- Floor of a drone's centre box. It carries four arm hinges, four legs, a battery bay and live circuit boards. 200 a year.
- Datum: box centre; the battery leaves toward -x.
- Walls: 1.5 mm thick, centred 124.75 mm out on all four sides, each with three 20 mm tabs at 80 mm pitch.
- Hinges: M3 at 120 and 156 mm along each diagonal, 12.5 mm to either side.
- Posts and legs: M3 at (±37.5, ±109.9), (±68.5, ±109.9), (±53, ±93.9), (±108, ±55).
- Battery bay: M2.5 at (±50, ±77), (±58, ±77), (99, ±25), (99, ±33).
- Boards: M3 on 30.5 and 45 mm squares, with air round them. Battery leads rise at (-91, ±18).
- Folded arms hang from 161.6 mm outward on the diagonals.
- In its plane, each hinge pulls outward with 330 N or pushes inward with 500 N.

The plate needs strength in its own plane, and it must not short the boards. Phenolic laminate, 2 mm thick, does both and is routed in one pass from sheet. The worst hinge push shares out as 500 / 4 = 125 N a screw. On 3 x 2 mm of hole wall that is 21 MPa.

The outline is a 255 mm square with its corners cut at 161 mm from the centre, just inside the folded arms. Holes are 3.2 mm for M3 and 2.7 mm for M2.5.

The wall slots are 1.7 mm wide and 23.8 mm long, so their round ends lie beyond the tabs. They leave a strip of only 1.9 mm to the plate's edge, which needs care in handling. Two ovals of 24 x 14 mm pass the battery leads, and four openings of 70 x 20 mm let air in round the boards.

The model, in FreeCAD:

```python
"""Bottom plate."""

import math
import FreeCAD as App
import Part
from FreeCAD import Vector

CLEAR = {2.5: 2.7, 3: 3.2}
PLATE_T, THIN_T = 2, 1.5
BOX_HALF = 127.5
BOX_Z = 395
BOTTOM_CORNER = 161
WALL_AT = 124.75
TAB_L = 20
TAB_PITCH = 80
TAB_PLAY = 0.2
TAB_SLOT = (TAB_L + 2 * (THIN_T + 2 * TAB_PLAY), THIN_T + TAB_PLAY)
OVAL_AT, OVAL_SIZE = (91, 18), (24, 14)
AIR_AT, AIR_SIZE = 54, (70, 20)  # openings round the boards
BOARD_SQUARES = (30.5, 45)  # the standard M3 patterns of flight controllers and power boards
STANDOFF_AT = (108, 55)
POST_SCREWS = 8
PIVOT_R = 170.5
BLOCK_SCREW_Y = 12.5
BLOCK_FOOT_SCREWS = (-14.5, -50.5)
SPLAY = 19.5
STRUT_X = 53
SKID_Y = 243
FOAM_D = 38
SKID_Z = FOAM_D / 2
LEG_Y = SKID_Y - (BOX_Z - SKID_Z) * math.tan(math.radians(SPLAY))  # where a strut's axis meets the box
FLANGE_SCREWS = [(-15.5, 0), (0, -16), (15.5, 0)]
SIDE_HANGER_AT, REAR_HANGER_AT = (54, 77), (99, 29)


def pos(x, y):
    return App.Placement(Vector(x, y, 0), App.Rotation())


def rot(angle):
    return App.Placement(Vector(0, 0, 0), App.Rotation(Vector(0, 0, 1), angle))


def pairs(x, y):
    return [(i * x, j * y) for i in (-1, 1) for j in (-1, 1)]


CORNERS = [rot(a) for a in (45, 135, 225, 315)]
HINGES = [corner * pos(PIVOT_R, 0) for corner in CORNERS]
SIDES = [rot(a) for a in (0, 180)]
LEGS = [side * pos(x, 0) for side in SIDES for x in (-STRUT_X, STRUT_X)]
LEG_SOCKETS = [leg * pos(0, LEG_Y) for leg in LEGS]
SIDE_HANGERS = [pos(*p) for p in pairs(*SIDE_HANGER_AT)]
REAR_HANGERS = [pos(REAR_HANGER_AT[0], s * REAR_HANGER_AT[1]) * rot(90) for s in (-1, 1)]


def plan(places, points):
    """The points of each place, seen from above."""
    found = [place.multVec(Vector(x, y, 0)) for place in places for x, y in points]
    return [(p.x, p.y) for p in found]


POST_HOLES = [(-POST_SCREWS / 2, 0), (POST_SCREWS / 2, 0)]
BLOCK_FOOT_HOLES = [(x, s * BLOCK_SCREW_Y) for x in BLOCK_FOOT_SCREWS for s in (-1, 1)]
COVER_HOLES = plan(LEG_SOCKETS, FLANGE_SCREWS[1:2])
LEG_HOLES = plan(LEG_SOCKETS, FLANGE_SCREWS[::2])
END_HOLES = pairs(*STANDOFF_AT)
FOOT_HOLES = plan(HINGES, BLOCK_FOOT_HOLES) + END_HOLES
RAIL_HOLES, STOP_HOLES = plan(SIDE_HANGERS, POST_HOLES), plan(REAR_HANGERS, POST_HOLES)


def octagon(half, flat, radius):
    """An eight-sided plate with rounded corners."""
    points = plan([rot(a) for a in (0, 90, 180, 270)], [(half, -flat), (half, flat)])
    corners = [Vector(x, y, 0) for x, y in points]
    wire = Part.makePolygon(corners + corners[:1])
    solid = Part.Face(wire).extrude(Vector(0, 0, PLATE_T))
    upright = [e for e in solid.Edges if e.BoundBox.ZLength > PLATE_T / 2]
    return solid.makeFillet(radius, upright)


def holes(d, points):
    return [Part.makeCylinder(d / 2, PLATE_T, Vector(x, y, 0)) for x, y in points]


def slot(place, length, width):
    """A cutter with round ends, long along the y of its place."""
    r = width / 2
    h = length / 2 - r

    def at(x, y):
        return place.multVec(Vector(x, y, 0))

    wire = Part.Wire([
        Part.LineSegment(at(r, -h), at(r, h)).toShape(),
        Part.Arc(at(r, h), at(0, h + r), at(-r, h)).toShape(),
        Part.LineSegment(at(-r, h), at(-r, -h)).toShape(),
        Part.Arc(at(-r, -h), at(0, -h - r), at(r, -h)).toShape(),
    ])
    return Part.Face(wire).extrude(Vector(0, 0, PLATE_T))


plate = octagon(BOX_HALF, BOTTOM_CORNER * math.sqrt(2) - BOX_HALF, 1.5)

cutters = []
for a in (0, 90, 180, 270):
    for y in (-TAB_PITCH, 0, TAB_PITCH):
        cutters.append(slot(rot(a) * pos(WALL_AT, y), *TAB_SLOT))
cutters += holes(CLEAR[3], FOOT_HOLES + LEG_HOLES + COVER_HOLES)
cutters += holes(CLEAR[2.5], RAIL_HOLES + STOP_HOLES)
for square in BOARD_SQUARES:
    cutters += holes(CLEAR[3], pairs(square / 2, square / 2))
for s in (-1, 1):
    cutters.append(slot(pos(-OVAL_AT[0], s * OVAL_AT[1]), *OVAL_SIZE))  # battery leads
for a in (0, 90, 180, 270):
    cutters.append(slot(rot(a) * pos(AIR_AT, 0), *AIR_SIZE))

result = plate.cut(cutters)
Part.show(result)
```
